- 200,000 small pieces a year, each filling a 3 mm gap between a table's leg and the tie behind it.
- The leg is a vertical steel tube, 24 mm in diameter. The tie is a horizontal tube, 20 x 1.2 mm, curved at 80 mm radius with its outside toward the leg.
- An M6 bolt runs through the centres of both and clamps with about 1.7 kN. The tie has a 10 mm hole facing the leg and a 6.5 mm hole behind, both measured before painting.
- Another joint higher up has already lined up leg and tie, so no guiding is needed here.
- From the front it should stay hidden behind the leg.
- It must not fall off the tie before the bolt is in, nor let the thin tie collapse under the nut. Painted surfaces on both sides; outdoor use.

With no guiding to do, the piece can be a plain 15 mm round, well inside the leg's 24 mm width. It is moulded in nylon (PA6), which does not rust and spares the paint.

Its two faces are hollowed to the tubes, one to the leg's 12 mm radius and the other to the curved tie. The hollows run crosswise, so once clamped the piece cannot turn. 

On the tie's side a 9.9 mm spigot pushes into the 10 mm hole, which the paint narrows to a push fit. That holds the piece until the bolt arrives. The spigot continues through the tube and ends in the shape of its far wall. The nylon then shares the bolt's pull with the 1.2 mm wall. Its 33 mm² tip would see 52 MPa if it took all of it, which is to be tested.

The mould parts through the thin web between the hollows, with 1 degree of draft on outside and spigot.

The model, in CadQuery:

```python
"""Spacer."""

import cadquery as cq

DRAFT = 1  # of the mouldings
LEG_D = 24
BRACE_D = 20
BRACE_WALL = 1.2
BRACE_BEND_R = 80
WEB = 3  # between the tubes
SPACER_D = 15
SADDLE_H = 16  # half the length of the cylinder that cuts the leg's seat
SPIGOT_D = 9.9
BORE_DRAFT = 0.6  # of the bolt hole
BOLT_HOLE = 6.5


def brace_corner(radius):
    """The outside or the bore of the brace, which is the curved tie, below the spacer."""
    return (
        cq.Workplane(obj=cq.Solid.makeTorus(BRACE_BEND_R, radius))
        .rotate((0, 0, 0), (1, 0, 0), 90)
        .translate((0, 0, -(WEB + BRACE_D) / 2 - BRACE_BEND_R))
    )


def bolt_bore():
    """Through the spacer, widening toward the leg."""
    return (
        cq.Workplane("XY")
        .workplane(offset=-BRACE_D - WEB / 2)
        .circle(BOLT_HOLE / 2)
        .extrude(BRACE_D + 2 * WEB, taper=-BORE_DRAFT)
    )


def seated(blank):
    """Gives the spacer its seats: the leg above, along y, the brace's corner below, and the bolt along z."""
    tip = (
        cq.Workplane("XY")
        .box(BRACE_D, BRACE_D, BRACE_D)
        .translate((0, 0, -BRACE_D))
        .cut(brace_corner(BRACE_D / 2 - BRACE_WALL))
    )
    spigot = (  # plugs into the brace, and props its far wall against the nut
        cq.Workplane("XY")
        .circle(SPIGOT_D / 2)
        .extrude(-BRACE_D - WEB, taper=DRAFT)
        .cut(tip)
    )
    leg = (
        cq.Workplane("XZ", origin=(0, 0, (WEB + LEG_D) / 2))
        .circle(LEG_D / 2)
        .extrude(SADDLE_H, both=True)
    )
    return (
        blank.cut(brace_corner(BRACE_D / 2))
        .union(spigot)
        .cut(leg)
        .cut(bolt_bore())
    )


spacer = (
    cq.Workplane("XY")
    .circle(SPACER_D / 2)
    .extrude(SPACER_D / 2, both=True, taper=DRAFT)
)

result = seated(spacer)
```
